A blade motor in a round cup moves up and down through a plate in a mower's floor. This seal closes the gap round the cup. Measure down from the plate's underside, and radii from the cup's axis.

- Plate: 3.5 mm thick, bore 75 mm.
- A stiff ring, 71.3 mm outside, is pushed into the seal's upper end from above and locks it in the bore.
- Cup: 64 mm across at its lower end, which moves from 22 to 72 mm below the plate. The cup doesn't turn.
- At that end the cup has a step, 29.2 mm in radius and 1.6 mm high, closed from below by a flat guard. The seal is clamped there.
- Room when raised: 22 mm high, 75 mm radius, but screw heads, 8 mm across, hang 3.5 mm down at 54, 56 and 72 mm radius.
- Wet clippings, ozone, sun from below, frost; hosed, IP66.
- 40,000 a year.

The seal must grow by 50 mm yet fold into 22 mm. A plain rubber sleeve would have to stretch to more than three times its length, so it is folded.

- Three folds give six webs between radii of 35 and 57 mm. Each opens by 50 / 6 = 8.3 mm over a width of 22 mm, so the rubber mainly bends.
- Walls of 1.4 mm in the webs, 1.2 mm at the folds and 1.0 mm just under the bead keep it soft. Folded evenly, the webs leave a gap of 0.9 mm inside, and the top fold stays more than 1 mm clear of the screw heads.
- EPDM stands ozone, weather and frost. It is pressed in a split mould round a core, and is soft enough to be stripped off it.
- It is moulded half open, 25 mm longer than it is when folded. Moulded folded, the seal would leave only 0.9 to 1.8 mm of steel between webs 21 mm deep, and 1 MPa more on one side would bend that steel's edge by some 0.3 mm, a fifth of the wall. Half open, the steel widens from 0.9 mm at its edge to 10 mm at its root and bends by less than 0.01 mm. The seal is folded when it is fitted. A first sample must show that the top fold still clears the screw heads.
- The lower lip is 2 mm thick in a 1.6 mm step, a squeeze of 20 per cent.
- The upper bead has a neck 0.3 mm larger in radius than the plate's bore, with a shoulder on each side of the plate. It snaps in by hand, and the ring then keeps it there.

CAD program (CadQuery, mm):

```python
"""Bellows, drawn as moulded: half open, with the cup halfway down. z runs up, and the plate (BASE) has its underside at z = 126.1. The lip is squeezed by a fifth under the cup, and the bead snaps tight into the plate."""

import math
import cadquery as cq

WALL = 3.5
GASKET_GAP = 1.4
FLOOR_Z = 131
BELLOWS_LIP = 29.4
LIP_GAP = 1.6
HALF_OPEN = 25  # gives the mould thick steel between the webs
CUP_Z = 104 - HALF_OPEN
CUP_R = 33
BASE_TOP = FLOOR_Z - GASKET_GAP
BASE_BORE = 37.5


def turned(profile):
    """A body of revolution about z through corners (r, z, radius), the first of them sharp."""
    spots = [cq.Vector(c[0], c[1]) for c in profile]
    sketch = cq.Workplane("XZ").moveTo(spots[0].x, spots[0].y)
    for corner, before, spot, after in zip(profile[1:], spots, spots[1:], spots[2:] + spots[:1]):
        if corner[2:] and corner[2]:
            a, b = (spot - before).normalized(), (after - spot).normalized()
            leg = corner[2] * math.tan(a.getAngle(b) / 2)
            start, end = spot - a * leg, spot + b * leg
            sketch = sketch.lineTo(start.x, start.y).tangentArcPoint((end.x, end.y), relative=False)
        else:
            sketch = sketch.lineTo(spot.x, spot.y)
    return sketch.close().revolve(360, (0, 0), (0, 1))


BELLOWS_FOLDS, BELLOWS_R, BELLOWS_Z, BELLOWS_T, BELLOWS_GAP = 3, (35, 57), (106.6 - HALF_OPEN, 122), 1.2, 0.9
BEAD_R, BEAD_H = BASE_BORE - 2, 1.5


def bellows_line(outward):
    """The folds from the lip at the cup up to the bead in the plate: their inner face at 0, their outer face at 1."""
    (low, high), last, line = BELLOWS_Z, 2 * BELLOWS_FOLDS, []
    for k in range(last + 1):
        thick = outward if k % 2 else 1 - outward
        r, half = BELLOWS_R[k % 2] + BELLOWS_T * (outward - k % 2), BELLOWS_GAP / 2 + BELLOWS_T * thick
        line += [(r, low + (high - low) * k / last + side * half, 0.3 + 0.7 * thick if 0 < k < last else 0) for side in (-1, 1)]
    return line[1:-1]


under, neck, lip = BASE_TOP - WALL, BASE_BORE + 0.3, CUP_Z + LIP_GAP / 0.8
inside = [(BELLOWS_LIP, CUP_Z), (BELLOWS_LIP, lip), (CUP_R - 0.4, lip), *bellows_line(0), (BEAD_R, under - 1), (BEAD_R, BASE_TOP + BEAD_H)]
bead = [(BASE_BORE + 1, BASE_TOP + BEAD_H), (BASE_BORE + 2, BASE_TOP), (neck, BASE_TOP), (neck, under), (BASE_BORE + 3, under), (BASE_BORE + 3, under - 1.2), (BEAD_R + 1, under - 1.2)]
outside = [*bead, *bellows_line(1)[::-1], (BELLOWS_R[0] + 1, CUP_Z)]

result = turned(inside + outside)
```
